The electronics cabinet has two bays side by side, each with a 500 mm clear opening, and their centres are 600 mm apart. We need the upright that separates them. One stands at the front and one at the rear, so 24 are made a year.

Heights are from the floor. A foot plate's top lies at 90 mm and the roof's underside at 2,038. Rails 50 mm deep join the upright from both bays, at 130 to 200 and 1,968 to 2,038 mm. Ties 50 mm square run from front to rear on its centre line, at 130 to 180 and 1,988 to 2,038 mm, and are welded to its inner face. The front upright carries a 19 inch mounting strip on each side, and the rear one a door's hinges.

Shipping castors are screwed to the cabinet's outer faces, front or rear, with M6 at 140 and 220 mm, 25 mm to each side of the centre line.

The loaded cabinet is estimated at 425 kg. A middle upright bears a quarter, 1 kN; allow 2 kN for uneven floors.

Two 500 mm openings at 600 mm centres leave exactly 100 mm between them. One 100 × 50 mm hollow section fills that width and gives each bay a flat side for its strip and rails. The door's hinges go on the rear upright's outer face. Its 50 mm depth matches the rails, so the joints finish flush. I saw it to 1,948 mm, from the foot plate to the roof, in S235 that is welded and then coated with the rack.

The load hardly matters: 2,000 N on about 1,520 mm² at the castor holes is 1.3 MPa. The 6 mm wall is there for the threads. The castor screws go straight into it and get six turns of M6, where a 3 mm wall would give three.

The four castor holes lie 50 and 130 mm above the lower end, and are tapped through one 6 mm wall only, the outer one. The lower tie's sides lie 25 mm off the centre line, so its welds would run across two holes in the inner wall at 140 mm. The holes lie evenly about the centre line, so the same piece, turned half round for the rear, offers threads on the cabinet's outer face at either end, and needs no separate front and rear versions. The rear post must be welded in that way round, or its holes end up under the tie.

CAD program (build123d, mm):

```python
"""Rack middle post. Its lower end, 90 mm above the floor, lies on z = 0."""

from build123d import *

TOP = 2040
SOLE_Z = 70
SOLE_THICK = 20
POST_Z = SOLE_Z + SOLE_THICK
CASTOR_SCREW_Z = (210, 290)  # castor screws of the machine's main frame, from the floor; the cabinet's lie 70 lower
RACK_TUBE = 50
RACK_WALL = 6
SHEET = 2
ROOF_Z = TOP - SHEET
CUT = Mode.SUBTRACT


def discs(d, z0, z1, at=((0, 0),), plane=Plane.XY, bore=0, mode=Mode.ADD):
    """Round bosses or tubes at those points of the plane, from z0 to z1 along its normal."""
    with BuildSketch(plane.offset(z0)) as sketch:
        with Locations(*at):
            Circle(d / 2)
            if bore:
                Circle(bore / 2, mode=CUT)
    extrude(sketch.sketch, z1 - z0, dir=plane.z_dir, mode=mode)


def holes(d, z0, z1, at=((0, 0),), plane=Plane.XY):
    discs(d, z0, z1, at, plane, mode=CUT)


def section_radius(wall):
    """The outer corner of a hollow section: cold-formed to EN 10219, or from a wall of 6 hot-finished to EN 10210."""
    return (2 if wall < 6 else 1.5) * wall


def box_section(w, h, wall, z0, z1, plane=Plane.XY):
    with BuildSketch(plane.offset(z0)) as sketch:
        RectangleRounded(w, h, section_radius(wall))
        RectangleRounded(w - 2 * wall, h - 2 * wall, section_radius(wall) - wall, mode=CUT)
    extrude(sketch.sketch, z1 - z0, dir=plane.z_dir)


def rack_post(width, screws):
    """A post with the threads for the shipping castors in its outer wall, which faces -y; at the rear it is turned half round."""
    box_section(width, RACK_TUBE, RACK_WALL, 0, ROOF_Z - POST_Z)
    holes(6, 0, RACK_TUBE, [(x, z - 70 - POST_Z) for x in screws for z in CASTOR_SCREW_Z], Plane.XZ)


with BuildPart() as part:
    rack_post(2 * RACK_TUBE, [-25, 25])

result = part.part
```
